This part holds the left gearmotor of a snow plow robot under the floor. Take the wheel axle as datum.

The floor is 5 mm steel with its underside 110 mm above the axle. Its side wing runs from 72 mm ahead to 115 mm behind the axle. The gear case has a flat outer face, 5 mm inboard of the wing's edge. On that face are a 40 mm pilot, 7 mm high, around the axle, and four M8 threads at 72 mm fore-and-aft by 64 mm high. The case reaches 56 mm ahead of the axle, 104 mm behind it and 52 mm below it. Three more bolts hold it to the floor.

The unit is lifted in from below with its shaft already standing 72 mm out of the face. The tyre starts 24 mm outboard of the face.

The wheel carries 625 N, 86 mm outboard of the face, and up to 85 N m of drive torque. Expect slush and salt. One is needed a year.

The shaft sticks out while the unit rises, so a closed hole cannot work. The web has a 40.5 mm slot, open at the bottom, that guides the pilot up to the axle.

The cradle is laser-cut from 5 mm S235 and bent into a U, 187 mm wide with legs 92 mm deep. Its top edge is welded to the floor on three sides. The wheel's weight acts 81 mm outside the web and tips the cradle with 625 × 0.081 = 51 N m. The legs turn that into about 0.6 kN at their far ends; a flat plate would have to bend it out at one weld.

The bolts sit 48 mm from the axle, so full torque puts 85 / (4 × 0.048) = 440 N on each M8.

The web ends 20 mm below the axle. Only a 100 mm wide lobe goes on down to 50 mm, to reach the lower two bolts.

CAD program (CadQuery, mm):

```python
"""Left cradle. x runs forward, y up, and z inboard from the web's outer face; the wheel axle is at x = 21.5, y = 165."""

import cadquery as cq

AXLE_Z = 165
PLATE = 5
CLEAR = {3: 3.4, 4: 4.5, 5: 5.5, 6: 6.6, 8: 9, 10: 11, 16: 16.5}  # clearance holes
FLOOR_Z = 280
UNDER_Z = FLOOR_Z - PLATE
WING_FRONT = -72
WING_REAR = 115
CASE_SCREWS = (72, 64)
PILOT = 40
CRADLE_D, CRADLE_Z, CRADLE_LOBE, CRADLE_LOBE_Z = 92, 145, 50, 115


def channel(width, depth, t, radius, length):
    """A U with its web on z = 0."""
    inside = (
        cq.Workplane("XY", origin=(0, 0, t))
        .box(width - 2 * t, length, depth - t, centered=(True, False, False))
        .edges("|Y and <Z")
        .fillet(radius)
    )
    return (
        cq.Workplane("XY")
        .box(width, length, depth, centered=(True, False, False))
        .edges("|Y and <Z")
        .fillet(radius + t)
        .cut(inside)
    )


def cradle():
    """The gear case bolts to its web; the open slot takes the case's pilot."""
    x = (WING_FRONT + WING_REAR) / 2
    body = channel(WING_REAR - WING_FRONT, CRADLE_D, PLATE, PLATE, UNDER_Z - CRADLE_Z).translate((0, CRADLE_Z, 0))
    lobe = (
        cq.Workplane("XY", origin=(x, CRADLE_Z, 0))
        .box(2 * CRADLE_LOBE, 2 * (CRADLE_Z - CRADLE_LOBE_Z), PLATE, centered=(True, True, False))
        .edges("|Z")
        .fillet(10)
    )
    slot = (
        cq.Workplane("XY", origin=(x, CRADLE_LOBE_Z, 0))
        .slot2D(2 * (AXLE_Z - CRADLE_LOBE_Z) + PILOT + 0.5, PILOT + 0.5, 90)
        .extrude(PLATE)
    )
    screws = (
        cq.Workplane("XY", origin=(x, AXLE_Z, 0))
        .rarray(*CASE_SCREWS, 2, 2)
        .circle(CLEAR[8] / 2)
        .extrude(PLATE)
    )
    return body.union(lobe).cut(slot).cut(screws)


result = cradle()
```
